A robot vehicle shares its weight between a drive wheel and a castor through a rocker, a 12 mm steel plate that swings on a fixed cross shaft. This part is the rocker's hub.

- It is fixed in the rocker plate, whose hole is cut to suit.
- It runs on a 25 mm journal through two bought flanged bushes, one from each end. Each is 28 mm outside and reaches 15 mm in; its flange is 35 mm across.
- Swing: ±2°, slow and frequent.
- Load: up to 2,500 N across the shaft when the vehicle is about to tip, and a sideways tilt of up to 62 N m, because wheel and castor don't run in the plate's plane.
- Both bushes must lie in line once the rocker is finished.
- Room: 80 mm across, 45 mm along the shaft.
- Wet floor, 200 a year.

The rocker is a steel plate, so the hub is a plain ring of S235 that is welded into it. It is turned from bar.

Its length comes from the tilt. Inside its chamfers, the ring holds each bush over 13.5 mm. At 36 mm, the middles of these two seats lie 19.5 mm apart, and 62 N m loads each with 3,180 N. With half of the 2,500 N on top, that is 4,430 N on 25 × 13.5 mm, or 13 MPa, which suits a lined bush. It leaves 6 mm free between the bushes.

Welding pulls the ring out of round. The 28 mm bore is therefore finished in one pass after welding, which also puts both seats in line. The outside diameter of 45 mm leaves a wall of 8.5 mm, stiff enough for that cut.

Chamfers of 1.5 mm, measured on the finished bore, lead the bushes in, and the outer edges have 1 mm. A lead-in of 0.6 mm is too little for a flanged bush: the radius under its flange is about 1 mm and rides on the edge of so small a chamfer, so the flange doesn't lie flat.

CAD program (CadQuery, mm):

```python
"""Rocker boss."""

import cadquery as cq

BOSS_D = 45
BOSS_L = 36
BUSH_OD = 28


def rocker_boss(bore=BUSH_OD):
    """It is bored to size after welding. Its lead-in clears the radius under a bush's flange."""
    lead_in = 1.5 + (BUSH_OD - bore) / 2
    return (
        cq.Workplane("XY")
        .circle(BOSS_D / 2)
        .extrude(BOSS_L)
        .faces("<Z or >Z")
        .edges()
        .chamfer(1)
        .faces(">Z")
        .workplane()
        .hole(bore)
        .faces("<Z or >Z")
        .edges(cq.selectors.RadiusNthSelector(0))
        .chamfer(lead_in)
    )


result = rocker_boss()
```
